Two chip ducts on a router's head join in a flat box and leave by one hose; this part is the box's top, front and rear. Take the main duct's axis at the floor's upper face as origin. The main duct opens there, 225 x 272 mm, the longer side running front to rear. A branch opening of 136 mm lies 330 mm ahead. The outlet collar, 254 mm outside with a 1.9 mm wall and a 260 mm band round its foot, stands upright over the origin and is welded on. Two side plates, 264.2 mm apart inside, are welded on as well. The floor ends 148 mm behind the origin and 412 mm ahead. Chips must not settle on the way from the branch. Forty boxes a year carry only suction and the hose's pull.

One strip of 1.9 mm DC01 can form rear wall, top, slope and front wall, so that only the sides need long welds. It is laser-cut 264.2 mm wide and folded three times on the brake.

The top is level at 154 mm for 293 mm of its length, just enough for the collar's 260 mm band. From there it slopes to 50 mm at the front wall, which turns the branch's air toward the outlet and leaves no deep corner where chips could settle. At the branch's rear edge the box is still about 106 mm high inside: 264 x 106 = 28,000 mm², nearly twice the branch's 14,500, so the slope doesn't throttle it.

The outlet hole is 246.4 mm, 3.8 mm less than the collar's bore, which leaves the collar a full ring to stand on for welding.

CAD program (CadQuery, mm):

```python
"""Manifold roof."""

import cadquery as cq

SHEET = 1.9
BEND_R = 3  # inside radius on the brake
ROUTER_Y = 1770
TRUNK_Z = (1612, 2670)
MANIFOLD_X, MANIFOLD_Y, MANIFOLD_TOP, MANIFOLD_KNEE, MANIFOLD_NOSE = (-832, -564), (1358, 1918), 2826, 1625, 2722
COLLAR_D = 254


def manifold_roof_line():
    """From the rear foot over the top to the nose, measured from the trunk's middle and the manifold's floor."""
    floor = TRUNK_Z[1] + SHEET
    line = [(MANIFOLD_Y[1], floor), (MANIFOLD_Y[1], MANIFOLD_TOP), (MANIFOLD_KNEE, MANIFOLD_TOP), (MANIFOLD_Y[0], MANIFOLD_NOSE), (MANIFOLD_Y[0], floor)]
    return [(y - ROUTER_Y, z - floor) for y, z in line]


roof = (
    cq.Workplane("YZ")
    .polyline(manifold_roof_line())
    .close()
    .extrude((MANIFOLD_X[1] - MANIFOLD_X[0]) / 2 - SHEET, both=True)
    .edges("|X")
    .edges("not <Z")
    .fillet(BEND_R + SHEET)
    .faces("|X or <Z")
    .shell(-SHEET)
)
collar_hole = cq.Workplane("XY").circle(COLLAR_D / 2 - 2 * SHEET).extrude(MANIFOLD_TOP - TRUNK_Z[1])

result = roof.cut(collar_hole)
```
